- Number: 5,000 a year, one in each model glider.
- Job: backs the thin plastic belly where the landing gear bolts on, and spreads a landing into the sides of the shell.
- Datum: midpoint between the two gear screws, on the plate's underside; x sideways, y aft, mm.
- Below: the flat roof of a channel across the belly, about 27 long in y between its rounded edges. The plate is glued to it.
- Sides: the shell's inside is about 27 away on the left and on the right.
- Screws: two M3 at x ±10, with nuts on top.
- Formers: two upright walls, each 2 thick, stand at y −20 to −18 and y 18 to 20. Each has a window 24.3 × 3.3 to hook onto the plate.
- Load: 150 N upward from each leg, at x ±18.

The plate has to be stiff, light and easy to glue, and its shape is flat: laser-cut plywood, 3 mm thick.

It is 52 mm wide, which brings it close to both walls, so the load reaches the sides instead of the middle of the roof. At 36 mm long it covers the whole channel roof and fits between the formers.

With 150 N acting 8 mm inside each edge, the plate sees 1.2 N m. At the screw holes its section modulus is (36 − 3.4) × 3² / 6 = 49 mm³, so the stress is about 25 MPa, which three-ply birch can take along its face grain (about 60 MPa) but not across it (some 10 MPa). The plate must therefore be cut with the face grain running sideways, along its 52 mm.

A tongue 24 mm wide projects 2 mm at each end into the formers' windows and holds them in place while the glue sets. The 3.4 mm holes let the gear's screws position the plate.

The part in CadQuery (millimetres):

```python
"""Gear plate. Lies on the roof of the gear's channel, where the gear's screws locate it, and spreads a landing into both sides of the shell.

y is counted from the aircraft's nose: the brief's datum lies at (0, 210, 0).
"""

import cadquery as cq

GEAR_Y = 210
PLY = 2
TAB_W = 12
M3_CLEAR = 3.4
GEAR_FORMER_YS = (190, 228)
GEAR_PLATE_T = 3
GEAR_PLATE_W = 52
GEAR_BOLT_X = 10

front, back = GEAR_FORMER_YS
middle = cq.Workplane("XY", origin=(0, (front + PLY + back) / 2, 0))
tabs = middle.rect(2 * TAB_W, back - front + PLY).extrude(GEAR_PLATE_T)
plate = (
    middle.rect(GEAR_PLATE_W, back - front - PLY)
    .extrude(GEAR_PLATE_T)
    .union(tabs)
    .faces(">Z")
    .workplane(origin=(0, GEAR_Y, 0))
    .pushPoints([(GEAR_BOLT_X, 0), (-GEAR_BOLT_X, 0)])
    .hole(M3_CLEAR)
)

result = plate
```
